- One of four legs that join a deck to a smaller waist plate in the welded mast of a serving robot.
- Datum: the deck's top, at the mast's centre. The foot stands 98 mm aside and 88 mm fore or aft. The head meets the waist plate's underside 56 mm aside and 38 mm fore or aft, 598.2 mm up.
- All four legs are the same piece, turned round.
- Under the middle of each foot the deck has a 5 mm hole, which vents the leg during welding.
- Worst load, on a front leg: the 20 kg payload ahead of the mast, with someone leaning on a tray's front edge, presses it with about 850 N and bends its ends with about 19 N m.
- Cables and a computer share the space between the legs.
- Dry, indoors.
- Quantity: 1,200 a year.

A round tube needs no turning to a set angle before its ends are cut, and it resists bending alike in every direction. I saw it from 19.05 × 1.2 mm mild steel tube, which the welder joins directly to both plates.

From foot to head the leg shifts 42 mm sideways and 50 mm lengthwise, 65.3 mm in all. Over a rise of 598.2 mm that is a lean of 6.2 degrees and a length of 601.8 mm on the axis. The plates are parallel, so both saw cuts are too, and one setting of the saw makes all four.

The section has 67 mm² and a modulus of 283 mm³. The load gives 850/67 = 13 MPa along the tube and 19,000/283 = 67 MPa in bending. Together that is 80 MPa, about a third of the 235 MPa yield. Each leg weighs 0.32 kg.

The model, in FreeCAD:

```python
"""Upright, drawn along its own axis: the origin is the middle of its foot, not the mast's centre; z runs up the tube, and x points the way it leans."""

import math
import FreeCAD as App
import Part
from FreeCAD import Vector

WALL = 4
WAIST_Z = 975
BOTTOM_Z = 82
BOTTOM_T = 12.7
MIDDLE_T = 2.28
UPPER_T = 3.04
PILLAR_L = 134
BOTTOM_TOP = BOTTOM_Z + BOTTOM_T
MIDDLE_Z = BOTTOM_TOP + PILLAR_L
MIDDLE_TOP = MIDDLE_Z + MIDDLE_T
UPPER_Z = MIDDLE_TOP + PILLAR_L
UPPER_TOP = UPPER_Z + UPPER_T
UPRIGHT_D, UPRIGHT_WALL, UPRIGHT_FOOT, UPRIGHT_HEAD = 19.05, 1.2, (98, 88), (56, 38)
WAIST_T = 4.76
WAIST_TOP = WAIST_Z - WALL


def ring(bore, outside, z0, z1):
    base = Vector(0, 0, z0)
    return Part.makeCylinder(outside / 2, z1 - z0, base).cut(Part.makeCylinder(bore / 2, z1 - z0, base))


UPRIGHT_RISE = WAIST_TOP - WAIST_T - UPPER_TOP
UPRIGHT_LEAN = math.degrees(math.atan(math.dist(UPRIGHT_FOOT, UPRIGHT_HEAD) / UPRIGHT_RISE))
UPRIGHT_L = UPRIGHT_RISE / math.cos(math.radians(UPRIGHT_LEAN))

# The space between the two slanted end cuts, wider than the tube
x = UPRIGHT_D
dz = x * math.tan(math.radians(UPRIGHT_LEAN))
profile = Part.makePolygon([
    Vector(-x, -UPRIGHT_D, -dz),
    Vector(x, -UPRIGHT_D, dz),
    Vector(x, -UPRIGHT_D, UPRIGHT_L + dz),
    Vector(-x, -UPRIGHT_D, UPRIGHT_L - dz),
    Vector(-x, -UPRIGHT_D, -dz),
])
between = Part.Face(profile).extrude(Vector(0, 2 * UPRIGHT_D, 0))

tube = ring(UPRIGHT_D - 2 * UPRIGHT_WALL, UPRIGHT_D, -10, UPRIGHT_L + 10)

result = tube.common(between)
Part.show(result)
```
